On each front corner of a centrifuge's lid hangs a part that a motor-driven claw pulls down to lock it. Take as zero the claw's underside, its working face, with the lid locked.

The lid's 3 mm plate has its underside at +26.7 mm and a 9 mm hole; height must be adjustable there, then fixed, working from above. On its way down the part passes a rubber bush with a 13 mm bore, from +10.2 to +14.7 mm. It swings with the lid, whose hinge lies 514.5 mm behind the part's axis at +24.7 mm. The claw's slot is 7 mm wide. A switch lever, between −4.5 and −8.1 mm, must be pushed to 5.5 mm from the axis when the lid is down. Below lies a shelf with a 12 mm hole, and under it a gearbox face at −12 mm.

A hard pull on the locked lid can put 200 N on one side. The part is visible, and wiped with ethanol. Yearly quantity: 6,000.

The claw needs a stem that fits its slot and a shoulder that does not. So the part is a headed pin: a 6 mm stem, threaded M6, over an 11 mm head. It is turned from 11 mm bar in stainless 304 with a rolled thread, and needs no coating that the claw would scrape off. Cold heading does not suit it: the head holds 850 mm³, or 7 diameters of the 5.35 mm wire that an M6 thread is rolled on, and two blows gather about 4.5.

The shoulder overlaps the 7 mm slot by 2 mm on both sides, 1.7 mm of it flat. In the M6 thread, 200 N gives 10 MPa.

Below the shoulder the head stays cylindrical for 7.5 mm. This land holds the switch lever in. Then it tapers to 4 mm, which guides it through the 13 mm bush and past the lever. Centred in the bush, the head would have 1 mm a side, but the lid's arc carries it 0.9 mm forward there, which leaves 0.1 mm in front. If it brushes, the rubber gives. The tip ends at −10.4 mm, 1.6 mm above the gearbox.

The stem rises 39 mm, enough for a nut and washer on each face of the lid plate. A screwdriver slot in its top holds it still while the upper nut is tightened.

CAD program (build123d, mm):

```python
"""Striker."""

from build123d import *

STRIKER_D = 6
STRIKER_HEAD = 11
STRIKER_TOP = 39
DRIVER_SLOT_W, DRIVER_SLOT_L = 1, 1.5
CUT = Mode.SUBTRACT


def outline(*corners):
    """A face through corners (u, v) or (u, v, radius)."""
    with BuildSketch() as sketch:
        with BuildLine():
            Polyline([c[:2] for c in corners], close=True)
        make_face()
        for u, v, radius in (c for c in corners if len(c) == 3):
            fillet(sketch.vertices().sort_by_distance((u, v))[0], radius)
    return sketch.sketch


def turned(*corners):
    """A solid of revolution about z through corners (r, z) or (r, z, radius)."""
    with BuildPart() as solid:
        with BuildSketch(Plane.XZ):
            add(outline(*corners))
        revolve()
    return solid.part


def striker_profile():
    """An M6 stem, the shoulder that the claw draws down, the land that trips the lid switch, and a lead-in."""
    r, head = STRIKER_D / 2, STRIKER_HEAD / 2
    return [(r - 0.7, STRIKER_TOP), (r, STRIKER_TOP - 0.7), (r, 0.3), (r + 0.3, 0), (head - 0.3, 0), (head, -0.3), (head, -7.5), (2, -10.4)]


profile = striker_profile()
with BuildPart() as striker:
    add(turned((0, STRIKER_TOP), *profile, (0, profile[-1][1])))
    with Locations((0, 0, STRIKER_TOP)):  # held here while its nut is locked
        Box(STRIKER_HEAD, DRIVER_SLOT_W, 2 * DRIVER_SLOT_L, mode=CUT)

result = striker.part
```
